- Job: links two cranks to the leg carrier of a walking toy, and stays upright while it travels round a circle of 5 mm radius.
- Datum: the carrier's centre, y up.
- Cranks: two parallel level pins, 4.6 mm across, at x ±10.32, y 27.5. Each leaves 5.4 mm between its wheel and its web.
- Carrier: swivels freely on this part. Its bore is 7.15 mm, from y -6 to 10.5. A 9 mm washer and a 2.6 mm tapping screw close it from below.
- A 2 mm shaft turns in a fixed place, parallel to the pins and 6.69 mm above the crank centres. A pinion of 3.5 mm radius on it starts 2.8 mm from the post's middle plane.
- Load: 66 N up and down at the clutch's limit; 1.8 N m of tilt if one foot takes the whole weight of the loaded toy.
- Greased, indoors; 100,000 a year.

Nylon 6 suits a greased part that swivels and takes shocks (with glass in it, for the tilt below), and a mould parted in the post's own plane gives both eyes in one shot.

A 3.6 mm web spreads from a thicker foot above the journal to the eyes. Its top edge lies 2.3 mm below the pins, which leaves 3 mm under the pinion's shaft at the top of the circle. The eyes bear on collars 5.2 mm long, so they keep 0.2 mm from the pinion while the web keeps 1 mm.

The 7 mm journal has a 10 mm collar above the carrier and 0.2 mm of end play at each end. The screw hole runs 14.7 mm up, which also thins the section.

A straight pull of 66 N is only 2 MPa in the drilled journal. The tilt is the hard case: 1.8 N m along the pins would bend a plain 9 × 3.6 mm foot to 93 MPa, about twice the 45 MPa at which moist nylon 6 yields. So the foot is 7 mm thick, like the journal, as far up as the cranks' wheels allow: they reach 15 mm from the pins, and it stays 0.5 mm clear of that. The foot then sees 25 MPa at its root, and the web just above it, 16.2 × 3.6 mm, sees 51 MPa on average. But only 9 mm of that width runs into the foot, so where they join the web sees more, somewhere between 51 MPa and the 93 MPa of the plain foot: that is the weak spot. A void in so thick a foot would lie in its middle, where bending asks least.

A web 5 mm thick all over would be stronger, with 48 MPa in a 9 mm foot, but would leave only 0.2 mm to the cranks' wheels and webs. At 3.6 mm it leaves 0.9 mm, and the tilt takes up about 0.8 mm of it at the web's lower corners, 14 mm below the pins: 0.4 mm of lean from the 0.15 mm of play in the eyes, 0.1 mm of end play and about 0.3 mm of bending.

The nylon has 30 % glass, good for about 100 MPa when moist, as the 7 mm journal sees 54 MPa too. The tilt is to be tested first, and the pins and the carrier's bore watched for wear, since glass is harder on them.

The part in CadQuery (millimetres):

```python
"""Crank post, of nylon 6 with 30 % glass."""

from math import radians, sin, tan
import cadquery as cq

FINE_DRAFT = 0.6  # ribs, bores and long cores
CLOSE_PLAY = 0.15
LEAD_IN = 0.3
PILOT_D = 2.1
SLEEVE_TOP = 10.5
JOURNAL_D = 7
SLEEVE_LEAD = 0.6
KEEL_H = 6
POST_T, POST_EYE_R, POST_COLLAR = 3.6, 3.8, (10, 1.5)
EYE_COLLAR_D, EYE_COLLAR_W = 6.2, 5.2  # the eyes bear on these collars, and so keep clear of the clutch's pinion
SLOW_MODULE = 0.6
PINION_Z = 9
CRANK_Z = 32
CRANK_STAGE = SLOW_MODULE * (PINION_Z + CRANK_Z) / 2
CRANK_SPREAD = 13 * 180 / (PINION_Z + CRANK_Z)  # a whole number of teeth lies between the two meshes, so both cranks keep one phase
CRANK_X = CRANK_STAGE * sin(radians(CRANK_SPREAD))
CRANK_HEIGHT = 27.5
CRANK_PIN_D = 4.6
END_PLAY = 0.2


def both_sides(half):
    """A symmetric outline from its right half."""
    return half + [(-x, y) for x, y in half[::-1]]


def bore(plane, depth, d, lead=LEAD_IN, draft=0):
    """A cored hole from its mouth at the plane's origin along the plane's y, with a lead-in."""
    slope = tan(radians(draft))
    profile = [(0, 0), (d / 2 + lead, 0), (d / 2, lead)]
    if draft:
        profile.append((d / 2 - lead * slope, lead))
    profile += [(d / 2 - depth * slope, depth), (0, depth)]
    return cq.Workplane(plane).polyline(profile).close().revolve(360, (0, 0), (0, 1))


POST_END, POST_WEB_TOP = -KEEL_H - END_PLAY, CRANK_HEIGHT - 2.3


def make_crank_post():
    """x across the cranks, y up from the carrier. Its two eyes ride on the cranks, which keep it upright."""
    (collar_d, collar_t), shoulder = POST_COLLAR, SLEEVE_TOP + END_PLAY
    foot = collar_d / 2 - 0.5
    eyes = [(CRANK_X, CRANK_HEIGHT), (-CRANK_X, CRANK_HEIGHT)]

    web = (
        cq.Workplane("XY")
        .polyline(both_sides([(foot, shoulder + 1), (foot + 3, 13.5), (CRANK_X + 2.8, POST_WEB_TOP), (CRANK_X, CRANK_HEIGHT), (5, POST_WEB_TOP)]))
        .close()
        .extrude(POST_T / 2, both=True)
    )
    # the foot is as thick as the journal, and keeps clear of the crank wheels, which reach 15 from the pins
    foot_block = (
        cq.Workplane("XY")
        .polyline(both_sides([(foot, shoulder + 1), (foot, 12.9), (1.2, 14.8)]))
        .close()
        .extrude(JOURNAL_D / 2, both=True)
    )
    journal = (
        cq.Workplane("XY")
        .polyline([
            (0, POST_END),
            (JOURNAL_D / 2 - SLEEVE_LEAD, POST_END),
            (JOURNAL_D / 2, POST_END + SLEEVE_LEAD),
            (JOURNAL_D / 2, shoulder),
            (collar_d / 2, shoulder),
            (collar_d / 2, shoulder + collar_t),
            (0, shoulder + collar_t),
        ])
        .close()
        .revolve(360, (0, 0), (0, 1))
    )
    part = web.union(foot_block).union(journal)

    # a cored hole in which a screw forms its thread
    pilot = bore(cq.Plane((0, POST_END, 0)), SLEEVE_TOP - 2 - POST_END, PILOT_D + 0.05, draft=FINE_DRAFT)
    part = part.cut(pilot)

    part = part.union(cq.Workplane("XY").pushPoints(eyes).circle(POST_EYE_R).extrude(POST_T / 2, both=True))
    part = part.union(cq.Workplane("XY").pushPoints(eyes).circle(EYE_COLLAR_D / 2).extrude(EYE_COLLAR_W / 2, both=True))
    for x, y in eyes:
        mouth = cq.Plane(origin=(x, y, EYE_COLLAR_W / 2), xDir=(1, 0, 0), normal=(0, 1, 0))
        part = part.cut(bore(mouth, EYE_COLLAR_W, CRANK_PIN_D + CLOSE_PLAY, lead=0.2))
    return part


result = make_crank_post()
```
